- Upright between the two runs of a service ladder's handrail, at the inner edge of its standing platform. It hangs the platform from the upper run.
- Both runs are level aluminium tubes, 38.1 x 6.35, one above the other. With the lower axis at 0, the upper is at 559.5.
- The post stands square to both and is joined to them for good.
- The upper run goes on inward to a hook on the machine, 695 from the post's axis. The ladder's feet stand on the floor, 660 outward of that axis.
- Load: a technician with tools, 1,200 N, standing at the platform's edge, all on one post at worst.
- Indoors, painted with the ladder.
- Two per ladder, 120 a year.

The post has to pull and, as it is welded to both rails, to bend with them. Tube of 38.1 x 6.35 has 633 mm² of section, so 1,200 N gives 1.9 N/mm². For the pull alone a much thinner wall would do, but the bending counts for more. Of the 1,200 N, the hook carries 1,200 x 660 / 1,355 = 585 N, which makes 407 N m at the post, 695 mm away. The upper run goes on past the post and takes part of that. Even if the post took it all, its section modulus of 4,357 mm³ would keep the bending to 93 N/mm², or 95 with the pull; beside a weld, 6061 yields at about 105. A 2 mm wall, with 1,946 mm³, would see 209 in that case, so it could be chosen only once the post's real share was worked out. The rails are made of this 6061 tube anyway. Using it here saves a second stock size, and welds join equal walls.

The tube is sawn to 543.5 mm, and both ends are coped with a hole saw of the rail's diameter, so that they saddle the rails and can be welded all round. The saw cut lies 8 mm short of each rail's axis. A cut on the axis would leave the cope's tips as feather edges that burn away in the weld; here they end in a small flat.

The part in OpenSCAD (millimetres):

```openscad
// Rail post, drawn where it stands on the ladder: z = 0 is the floor, the lower
// rail's axis is at z = 1608, and the post's axis is at y = -1690.

$fn = 96;

PLATE_10 = 9.53;
GAS_DECK_Z = 2212;
RIM_H = 70;
RIM_Z = GAS_DECK_Z - PLATE_10 - RIM_H / 2;
LADDER_D = 38.1;
LADDER_WALL = 6.35;
STILE = [[-2350, 6], [-2350, 125], [-1988, 1608]];
RAIL_POST_Y = -1690;
COPE = 8;

module ring(outside, inside) {
    difference() {
        circle(d = outside);
        circle(d = inside);
    }
}

// Copes a tube's end to a rail that runs along y.
module saddle(z) {
    translate([0, 0, z])
        rotate([90, 0, 0])
            cylinder(d = LADDER_D, h = 2400);
}

module post() {
    low = STILE[2][1] + COPE;
    high = RIM_Z - COPE;

    difference() {
        translate([0, RAIL_POST_Y, low])
            linear_extrude(height = high - low)
                ring(LADDER_D, LADDER_D - 2 * LADDER_WALL);
        saddle(STILE[2][1]);
        saddle(RIM_Z);
    }
}

post();
```
